- Turns a crank's swing into the 45° swing of three switch blades. Two of these sit on the insulating bar that joins the blades.
- Datum: the blades' pivot axis and their centre line. The bar's near face is 19 mm along; it is 26 mm high and has two 4.2 mm holes, 6 mm above and below the line.
- The crank is an 8 mm rod parallel to the pivot. Seen from the blades it slides on a line at 69° to them, from 27.7 mm (closed) to 47.1 mm (open) from the pivot. It is fitted last, from the line's outer end.
- Live metal starts 26 mm to either side of the holes. Keep 12.7 mm of air.
- Loads: about 330 N at the open end as the blades are stopped (an estimate, to be tested). With a welded contact, (200 N × 117 mm + 3 N m) / (33 mm × cos 40°) / 2 = 520 N at the closed end.
- 4,000 a year.

The rod both turns and slides, so it needs a slot, and it arrives last, so the slot is open at its outer end. It is 9 mm wide for the 8 mm rod. Its floor is 23 mm from the pivot and its prongs end at 52 mm, so the rod stays inside through the whole stroke.

The fork is laser cut from 2 mm C45. Each prong is 7 mm wide. Stopping the blades loads one at 47.1 mm, 19.6 mm beyond its root: 330 × 19.6 / (2 × 7² / 6) = 400 MPa. Mild steel would bend, so the fork is hardened and tempered to 42 HRC, then blackened.

A foot, 24 mm high, is bent at right angles to lie flat on the bar, with two 4.2 mm rivet holes. The bend is made while the steel is soft, at 3 mm inside radius, and a small rounded notch at its upper end keeps it from tearing. The prongs stand up to 11 mm to one side of the holes, which leaves 15 mm of air.

The part in FreeCAD (millimetres):

```python
"""Fork. About the blades' pivot, x along the blades; the crank slides in its slot."""

import FreeCAD as App
import Part
from FreeCAD import Vector
from math import sqrt

RIVET4_HOLE = 4.2
TIE_AT = 19
FORK_T, FORK_ANGLE, FORK_SIDE, FORK_RIVETS = 2, 69, 11, (-6, 6)
FORK_WIDTH, FORK_BEND = 23, 1.5 * FORK_T  # over both prongs; inside radius
ROD = 8

low, high, root = FORK_RIVETS[0] - 6, FORK_RIVETS[1] + 6, TIE_AT - FORK_T - FORK_BEND - 1
under = FORK_SIDE - FORK_T

# The flat plate
points = [(root - 6, low), (root, low), (root, 20), (0, 26), (-8, 19)]
outline = Part.makePolygon([Vector(x, y, under) for x, y in points + points[:1]])
plate = Part.Face(outline).extrude(Vector(0, 0, FORK_T))

# The prongs, drawn along x and then turned
prongs = Part.makeBox(52 - 18.5, FORK_WIDTH, FORK_T, Vector(18.5, -FORK_WIDTH / 2, under))
prongs = prongs.makeFillet(3, [e for e in prongs.Edges if abs(e.Length - FORK_T) < 1e-6])
slot_r = (ROD + 1) / 2
slot_x = 43 - 40 / 2 + slot_r
slot = Part.makeCylinder(slot_r, FORK_T, Vector(slot_x, 0, under)).fuse(
    Part.makeBox(40 - slot_r, 2 * slot_r, FORK_T, Vector(slot_x, -slot_r, under)))
prongs = prongs.rotated(Vector(0, 0, 0), Vector(0, 0, 1), FORK_ANGLE)
slot = slot.rotated(Vector(0, 0, 0), Vector(0, 0, 1), FORK_ANGLE)
plate = plate.fuse(prongs).cut(slot)

# The bent strip that carries the rivets
outer = FORK_BEND + FORK_T
bend_x, bend_z = TIE_AT - outer, FORK_SIDE - outer


def at(x, z):
    """A point of the strip's profile."""
    return Vector(x, low, z)


def bend(r):
    """A quarter turn about the bend's centre, from the upright to the flat."""
    return Part.Arc(at(bend_x + r, bend_z),
                    at(bend_x + r / sqrt(2), bend_z + r / sqrt(2)),
                    at(bend_x, bend_z + r)).toShape()


profile = Part.Wire([
    Part.makeLine(at(TIE_AT, -7), at(TIE_AT, bend_z)),
    bend(outer),
    Part.makeLine(at(bend_x, FORK_SIDE), at(root - 1, FORK_SIDE)),
    Part.makeLine(at(root - 1, FORK_SIDE), at(root - 1, under)),
    Part.makeLine(at(root - 1, under), at(bend_x, under)),
    bend(FORK_BEND),
    Part.makeLine(at(TIE_AT - FORK_T, bend_z), at(TIE_AT - FORK_T, -7)),
    Part.makeLine(at(TIE_AT - FORK_T, -7), at(TIE_AT, -7)),
])
strip = Part.Face(profile).extrude(Vector(0, high - low, 0))

fork = plate.fuse(strip).removeSplitter()

# The two inner corners between the strip and the prongs
corners = [e for e in fork.Edges
           if abs(e.CenterOfMass.x - root) < 1e-3 and e.CenterOfMass.y > 0
           and e.BoundBox.XLength < 0.01 and e.BoundBox.YLength < 0.01]
fork = fork.makeFillet(0.8, corners)

for v in FORK_RIVETS:
    fork = fork.cut(Part.makeCylinder(RIVET4_HOLE / 2, FORK_T + 2,
                                      Vector(TIE_AT - FORK_T - 1, v, 0), Vector(1, 0, 0)))

result = fork
Part.show(result)
```
